- A loose ring that locks a blank cap onto a hydrant's outlet by hand, without turning the cap. Datum: the cap's front face; plus is away from the valve.
- Cap: head 66 mm across from 0 to 7 mm, neck 58 mm across to 11 mm, then a retaining ring 64 mm across to 21 mm.
- Fixed half on the valve: face at -2 mm, 73 mm sleeve, two opposite ledges 82 mm across whose backs lie at -9 mm after ramps that fall 3.5 mm. It also has two hooks of its own, bored 74 mm, that need ledges here with backs at 7 mm.
- Drawing the cap's seal on takes 2 mm of travel.
- Load: water at 12 bar pushes the cap outward with 3.4 kN.
- Wet, gloved hands; salt spray; 1,500 a year.

The water pushes the cap's head outward, so the ring needs a shoulder behind that head and hooks that reach forward over the fixed half. The shoulder is 3.6 mm thick with a 59 mm bore. At 3.4 kN it sees about 4.5 MPa in shear, and it leaves 0.4 mm of end play on the cap's neck.

The ring runs on the head alone, in a 66.4 mm bore. The bores over neck and retaining ring are 1 mm larger than those pieces, so they never bind.

Two hooks bored to 74 mm centre on the 73 mm sleeve. Their slots, 84.5 mm across, clear the ledges. Two ledges of its own take the fixed half's hooks, so four places share the load. Fins reach 55 mm from the axis for gloved fingers.

It is phosphor bronze, sand-cast round a core and parted through the fins, turned from both ends, with the ramps milled.

CAD program (FreeCAD, mm):

```python
"""Coupling ring."""

import math
import FreeCAD as App
import Part
from FreeCAD import Vector

DRAFT = 2
LEAD_IN = 1
SLEEVE_OD = 73
RING_L = 20
SLEEVE_EDGE = 1
FACE_GAP = 2
CLAW_L, CLAW_W, CLAW_HEEL, FIN_R, FIN_T, FIN_SAG, FIN_HOLLOW, CLAW_ROUND = 31, 13, 42, 55, 4, 7, 30, 1
LEDGE_D, LEDGE_T, LEDGE_CAST, LEDGE_END = 82, 7, 8.5, 19
LEDGE_LEAD, LEDGE_LEAD_ANGLE = 2.5, 38  # the ledge's tip is cut back, and lifts a sagging half to the centre
LAND_FROM, LAND_TO, RAMP_TO, RAMP_DROP, LAND_R = 27, 58, 124, 3.5, 6  # angles from the fin; the ramp drops further than the 2 mm that draws the cap's seal on
HOOK_CAST, HOOK_D, SLOT_D, HOOK_Z = 33, 74, 84.5, -FACE_GAP - LEDGE_T  # the hooks centre on the other sleeve; the slots clear its cast ledges
CLAW_FRONT = -(FACE_GAP + CLAW_L) / 2
HEAD_D = 66
HEAD_L = 7
CAP_D = 58
CAP_STEP = 11
SWIVEL_PLAY, SWIVEL_CLEAR = 0.4, 1  # the ring runs on the cap's head alone
SET_RING_D = 64
HOOK_BORE = [(HOOK_D + 2 * LEAD_IN, CLAW_FRONT), (HOOK_D, CLAW_FRONT + LEAD_IN)]
RING_BORE = [(HEAD_D + SWIVEL_PLAY, 0), (HEAD_D + SWIVEL_PLAY, HEAD_L), (CAP_D + SWIVEL_CLEAR, HEAD_L), (CAP_D + SWIVEL_CLEAR, CAP_STEP - SWIVEL_PLAY),
             (SET_RING_D + SWIVEL_CLEAR, CAP_STEP - SWIVEL_PLAY), (SET_RING_D + SWIVEL_CLEAR, RING_L)]
ORIGIN, Z = Vector(0, 0, 0), Vector(0, 0, 1)


def tan(degrees):
    return math.tan(math.radians(degrees))


def turned(*corners):
    """A solid about z, from the corners (diameter, z) of its section."""
    points = [Vector(d / 2, 0, z) for d, z in corners]
    return Part.Face(Part.makePolygon(points + points[:1])).revolve(ORIGIN, Z, 360)


def claw_side(y, inset):
    """The claw's outline seen from the side, at y, drawn in by the inset."""
    front, back = CLAW_FRONT + inset, CLAW_FRONT + CLAW_L - inset
    radius = ((CLAW_L / 2) ** 2 + FIN_SAG**2) / (2 * FIN_SAG)
    end = FIN_R - radius + math.sqrt((radius - inset) ** 2 - (CLAW_L / 2 - inset) ** 2)
    points = [Vector(end, y, front), Vector(inset, y, front), Vector(inset, y, back), Vector(end, y, back)]
    arc = Part.Arc(points[-1], Vector(FIN_R - inset, y, -FACE_GAP / 2), points[0])
    return Part.Wire([Part.makePolygon(points), arc.toShape()])


def claw():
    """A finned claw on +x as cast, with its hook toward +y and its foot on the sleeve."""
    front, back = CLAW_FRONT, CLAW_FRONT + CLAW_L
    tip, heel = Vector(FIN_R, FIN_T / 2, front), Vector(CLAW_HEEL, CLAW_W, front)
    outline = Part.makePolygon([
        heel,
        Vector(HOOK_CAST + CLAW_W * tan(DRAFT), CLAW_W, front),
        Vector(HOOK_CAST, 0, front),
        Vector(HOOK_CAST + FIN_T * tan(DRAFT), -FIN_T / 2, front),
        Vector(FIN_R, -FIN_T / 2, front),
        tip,
    ])
    chord = heel - tip
    sag = FIN_HOLLOW - math.sqrt(FIN_HOLLOW**2 - (chord.Length / 2) ** 2)
    hollow = (tip + heel) * 0.5 + Vector(-chord.y, chord.x, 0) * (sag / chord.Length)
    hook = Part.Face(Part.Wire([outline, Part.Arc(tip, hollow, heel).toShape()])).extrude(Vector(0, 0, CLAW_L))
    foot = Part.makeCylinder(LEDGE_D / 2, back).common(
        Part.makeBox(FIN_R - HOOK_CAST, CLAW_W, back, Vector(HOOK_CAST, -CLAW_W, 0))
    )
    depth = CLAW_W + 1
    right, left = [Part.makeLoft([claw_side(0, 0), claw_side(y, depth * tan(DRAFT))], True, True) for y in (-depth, depth)]
    drafted = right.fuse(left)

    def is_rounded(edge):
        middle = edge.CenterOfMass
        return math.hypot(middle.x, middle.y) > CLAW_HEEL + 0.5 and middle.y**2 > 0.01

    cast = hook.fuse(foot).removeSplitter().common(drafted).removeSplitter()
    return cast.makeFillet(CLAW_ROUND, [edge for edge in cast.Edges if is_rounded(edge)])


def ledge_blank():
    """The ledge runs from the claw on +x round through -y, and ends in a lead-in."""
    tip = -math.sqrt((LEDGE_D / 2 - LEDGE_LEAD) ** 2 - LEDGE_END**2)
    points = [
        Vector(-LEDGE_END - 1, 0, 0),
        Vector(-LEDGE_END, tip, 0),
        Vector(FIN_R, tip - (FIN_R + LEDGE_END) * tan(LEDGE_LEAD_ANGLE), 0),
        Vector(FIN_R, 0, 0),
    ]
    sector = Part.Face(Part.makePolygon(points + points[:1])).extrude(Vector(0, 0, LEDGE_CAST))
    ring = Part.makeCylinder(LEDGE_D / 2, LEDGE_CAST).cut(Part.makeCylinder(SLEEVE_OD / 2 - 1, LEDGE_CAST))
    return ring.common(sector)


def ledge():
    """The ledge with the ramp that draws the other half's hook on, and the land where that rests."""
    reach = SLEEVE_OD / 2 + LAND_R - 0.05
    helix = Part.makeHelix(RAMP_DROP * 360 / (RAMP_TO - LAND_TO), RAMP_DROP, reach)
    inner, outer = reach - 1.5 * LAND_R, reach + 1.5 * LAND_R
    bottom, top = LEDGE_T - RAMP_DROP, LEDGE_T - RAMP_DROP + LEDGE_CAST
    profile = Part.makePolygon([
        Vector(inner, 0, bottom),
        Vector(outer, 0, bottom),
        Vector(outer, 0, top),
        Vector(inner, 0, top),
        Vector(inner, 0, bottom),
    ])
    ramp = Part.Wire(helix).makePipeShell([profile], True, True)
    land = Part.makeCylinder(LEDGE_D, LEDGE_CAST, Vector(0, 0, LEDGE_T), Z, RAMP_TO - LAND_FROM)
    land_end = Part.makeCylinder(LAND_R, LEDGE_CAST, Vector(reach, 0, LEDGE_T))
    return (
        ledge_blank()
        .cut(ramp.rotated(ORIGIN, Z, -RAMP_TO))
        .cut(land.rotated(ORIGIN, Z, -RAMP_TO))
        .cut(land_end.rotated(ORIGIN, Z, -LAND_FROM))
        .removeSplitter()
    )


def coupling_half(length):
    """A solid sleeve with two claws and two ledges; the hooks are bored, and slotted for the other half's ledges."""
    half = turned((0, 0), (SLEEVE_OD, 0), (SLEEVE_OD, length - SLEEVE_EDGE), (SLEEVE_OD - 2 * SLEEVE_EDGE, length), (0, length))
    for feature in (claw(), ledge()):
        half = half.fuse(feature).fuse(feature.rotated(ORIGIN, Z, 180)).removeSplitter()
    return half.cut(turned((0, 0), (SLOT_D, 0), (SLOT_D, HOOK_Z), (HOOK_D, HOOK_Z), *HOOK_BORE[::-1], (0, CLAW_FRONT)))


result = coupling_half(RING_L).cut(turned((0, 0), *RING_BORE, (0, RING_L))).removeSplitter()
Part.show(result)
```
